One pin joins a tilting wafer arm to its hub, and carries vacuum across the joint. The arm and pin slide into the hub together, from outside.

Positions in mm along the pin, from the inner bush's inner end:
- 0 to 4.3: inner bush, bore 3 H7, also the air seal. Vacuum arrives at 0.
- 4.7 to 10.5: a weight with a 3.2 square hole, which stops the arm's tilt. An M2.5 screw in it bears on the pin from below at 7.6, and keeps the pin in.
- 10.55 to 14.3: outer bush, bore 4 H7, whose end face takes inward thrust.
- 14.8 to 22.8: the arm's bore, 4 H7. Two air drillings meet it at 17.7, on opposite sides; an M2.5 screw bears from above at 20.5. The joint must be airtight.

The pin rocks ±4.1° with little friction. An 18 N downward knock can land 116.7 along and 21 to one side, or 80.3 along and 42 to the other. Clean room, no rust. Make 300 a year.

Bending governs. At the outer end of the square the knock acts 106 mm away: 18 × 106 / 4.66 mm³ = about 410 MPa in bending, before the outer bush takes its share. Soft stainless could yield, so this is 420, turned and milled soft, then hardened and ground.

The diameters step up outward, so that the pin enters from one side: a 2.98 nose, a square, a 3.98 journal and a 4.02 stub. The square is 3.16 across its flats, and its corners are cut to 3.9 to pass the 4 mm bush. A 5.5 mm collar takes the thrust and sets how far the stub is pressed in.

A 1.5 mm bore runs from the nose to a cross hole at 17.7, where the air drillings meet it. The rest of the stub is solid and closes the duct. The screw's notch is closed at both ends, which leaves full rings of press fit on each side of it to seal.

The model, in CadQuery:

```python
"""Pivot pin, along x. The inner bush's inner end, from which the brief counts, is at x = 4.7."""

from math import radians, tan
import cadquery as cq

KNUCKLE_X = 19.5
NOTCH_W = 17
CHANNEL_X = 31
CHANNEL_END = 2
SLANT_OFFSET = 0.9
CHEEK_X = 17.5
EDGE = 0.3  # edge breaks and lead-ins
INNER_SEAT_X = 4.7
BORE_D, NOSE_D, PIN_PLAY = 4, 3, 0.02  # H7 in knuckle and flange bush, and in the inner bush; the journals are ground under
METAL_PRESS = 0.02
END_PLAY = 0.05  # set with a feeler before the counterweight's screw is tightened
PIN_LEAD, PIN_LEAD_ANGLE = 0.4, 20  # on both ends
PIN_TO, PIN_BORE, PIN_CROSS_D = 27.4, 1.5, 1.5
COLLAR_D = 5.5
SQUARE, SQUARE_PLAY, SQUARE_D = 3.2, 0.04, 3.9  # the broached square that carries the stops' torque, and the pin over its corners
SQUARE_FROM, SQUARE_TO = 9.3, 15.5
FLAT_H, FLAT_L = 1.5, 2.5  # the notch that the knuckle screw locks: its height above the axis, and its length
KNUCKLE_SCREW_X = 25.2
FLANGE_T = 1.5
WELL_OFFSET = NOTCH_W / 2 + CHANNEL_END
PIN_FROM = INNER_SEAT_X
PIN_NOSE_D, PIN_D, PIN_STUB_D = NOSE_D - PIN_PLAY, BORE_D - PIN_PLAY, BORE_D + METAL_PRESS
PIN_TAPER = PIN_LEAD * tan(radians(PIN_LEAD_ANGLE))
PIN_CROSS_X = KNUCKLE_X + (CHANNEL_X - KNUCKLE_X) * (SLANT_OFFSET + BORE_D / 2) / (SLANT_OFFSET + WELL_OFFSET)
PIN_SQUARE = SQUARE - SQUARE_PLAY
COLLAR_X = CHEEK_X + FLANGE_T + END_PLAY

# Along x: nose, square, journal, collar and stub. Air passes between the cross hole and the nose
nose, square, journal, stub = PIN_NOSE_D / 2, SQUARE_D / 2, PIN_D / 2, PIN_STUB_D / 2
section = [
    (PIN_FROM, 0), (PIN_TO, 0), (PIN_TO, stub - PIN_TAPER), (PIN_TO - PIN_LEAD, stub), (KNUCKLE_X, stub), (KNUCKLE_X, COLLAR_D / 2),
    (COLLAR_X, COLLAR_D / 2), (COLLAR_X, journal), (SQUARE_TO, journal), (SQUARE_TO, square),
    (SQUARE_FROM + EDGE, square), (SQUARE_FROM, square - EDGE), (SQUARE_FROM, nose),
    (PIN_FROM + PIN_LEAD, nose), (PIN_FROM, nose - PIN_TAPER),
]
pin = cq.Workplane("XY").polyline(section).close().revolve(360, (0, 0, 0), (1, 0, 0))

around_square = (
    cq.Workplane("YZ", origin=(SQUARE_FROM, 0, 0))
    .circle(COLLAR_D / 2)
    .rect(PIN_SQUARE, PIN_SQUARE)
    .extrude(SQUARE_TO - SQUARE_FROM)
)
bore = cq.Workplane("YZ", origin=(PIN_FROM, 0, 0)).circle(PIN_BORE / 2).extrude(PIN_CROSS_X - PIN_FROM - EDGE)
cross_hole = cq.Workplane("XZ", origin=(PIN_CROSS_X, 0, 0)).circle(PIN_CROSS_D / 2).extrude(BORE_D, both=True)
# the notch for the knuckle screw is closed at both ends, so the stub seals all round on each side of it
notch = cq.Workplane("XY", origin=(KNUCKLE_SCREW_X, 0, FLAT_H)).box(FLAT_L, BORE_D, stub, centered=(True, True, False))

result = pin.cut(around_square).cut(bore).cut(cross_hole).cut(notch)
```
